Annual need: 6. This shaft is the core of a rubber roller that turns at 12,000 rpm and spins a ball backward.

Datum: middle of the roller.
- Bearings: 3 x 7 x 3 mm at each end, inner faces 37 mm from the middle. Their inner rings are 4.3 mm across.
- Gear on the left: 5 mm reamed bore, 9.5 mm long, from 36.5 to 27 mm left of the middle. It transmits 12 mN m at peak and must not slip.
- Rubber sleeve: 12 mm outside, 8.1 mm bore, 63 mm long, from the gear to 36 mm right of the middle, bonded on.
- Load: a caught ball knocks the middle with about 180 N.
- It should come up to speed quickly and run true.
- Dust and carpet fluff.

Quick starts favour a light shaft, and the knock asks for strength, so it is 7075. It is turned from drawn 8 mm bar, held in a collet so that both ends run true to the middle.

The 8 mm middle is left as drawn and fits the sleeve with 0.1 mm for the bond. On the left it steps down to 5.03 mm over 9.5 mm, a press fit for the gear, which stops against the step. Journals of 2.97 mm, 3 mm long, are bonded into the bearings. Beside each, a 4.2 mm shoulder 0.5 mm long touches only the inner ring.

With 90 N at each bearing:
- middle: 90 x 38.5 / 50 = 69 MPa
- gear step: 90 x 11.5 / 12.5 = 83 MPa
- journal root: 90 x 1.5 / 2.6 = 52 MPa

All are far below the alloy's yield of about 500 MPa. The overall length is 80 mm.

The model, in CadQuery:

```python
"""Dribbler shaft."""

import cadquery as cq

LEAD_IN = 0.3
GEAR_PRESS = 0.03
BOND = 0.03
CHEEK_X = 37
SMALL_BEARING = (3, 7, 3, 4.3)  # 683
GEAR_X = -36.5
ROLLER_GEAR_L = 9.5
ROLLER_GEAR_BORE = 5
CORE_D = 8
SHOULDER_D = 4.2


def half_section(points):
    """The sketch that is revolved about z, from (radius, height) corners."""
    return cq.Workplane("XZ").polyline(points).close()


def shaft_end(side):
    """Corners of one end of the roller's shaft, from its tip inward."""
    journal_r, end = (SMALL_BEARING[0] - BOND) / 2, CHEEK_X + SMALL_BEARING[2]
    points = [(journal_r - LEAD_IN, end), (journal_r, end - LEAD_IN), (journal_r, CHEEK_X), (SHOULDER_D / 2, CHEEK_X), (SHOULDER_D / 2, -GEAR_X)]
    if side < 0:
        seat_r, stop = (ROLLER_GEAR_BORE + GEAR_PRESS) / 2, -GEAR_X - ROLLER_GEAR_L
        points += [(seat_r - LEAD_IN, -GEAR_X), (seat_r, -GEAR_X - LEAD_IN), (seat_r, stop), (CORE_D / 2, stop)]
    else:
        points += [(CORE_D / 2 - LEAD_IN, -GEAR_X), (CORE_D / 2, -GEAR_X - LEAD_IN)]
    return [(r, side * z) for r, z in points]


left, right = shaft_end(-1), shaft_end(1)
shaft = half_section([(0, left[0][1]), *left, *right[::-1], (0, right[0][1])]).revolve(360, (0, 0, 0), (0, 1, 0))

result = shaft
```
